The back of a laboratory bench's stand is a welded rectangle that stops the stand from swaying sideways. This part is one of its two horizontal members.
- It fits between two uprights of 30 mm square tube, wall 1.5 mm, whose inner faces are 740 mm apart.
- The members' centre lines are 500 mm apart in height.
- A 100 N sideways push on the bench puts 12.5 Nm into each corner of the rectangle.
- It may not stand out beyond the uprights' front or rear faces.
- The uprights have no opening where it meets them, and the weld runs all round.
- The rectangle is powder-coated and baked after welding.

Welded all round against closed walls, this tube becomes a sealed hollow. Air heated by the weld and later by the paint oven would blow through the last bit of seam, so I drill one 4 mm vent. It is at mid-length, away from the corner moments, and on the underside, where it is not seen and takes no drips.

The section is 30 x 30 x 1.5 mm S235 tube, flush with the uprights front and back. 12.5 Nm on its 1,548 mm³ gives 8 MPa, so strength is no concern.

Square saw cuts at 740 mm are enough, because the uprights run past and close the ends. Mitres would need a second angle setting and gain nothing here.

The part in FreeCAD (millimetres):

```python
"""Rear rail."""

import FreeCAD as App
import Part
from FreeCAD import Vector

TUBE, WALL, TUBE_R = 30, 1.5, 1.5  # square tube
HALF = TUBE / 2
VENT = 4
WIDTH = 860
INNER = WIDTH - 2 * TUBE
X_IN = INNER / 2
LEFT = Vector(0, 0, -1)
start = TUBE
end = INNER - TUBE
drilled = [(X_IN, LEFT, VENT)]

piece = Part.makeBox(end - start, TUBE, TUBE, Vector(start, -HALF, -HALF))
piece = piece.makeFillet(TUBE_R, [e for e in piece.Edges if e.BoundBox.XLength > TUBE])

bore = TUBE - 2 * WALL
piece = piece.cut(Part.makeBox(end - start, bore, bore, Vector(start, -bore / 2, -bore / 2)))

for x, face, d in drilled:
    piece = piece.cut(Part.makeCylinder(d / 2, 2 * WALL, Vector(x, 0, 0) + face * HALF, face * -1))

result = piece
Part.show(result)
```
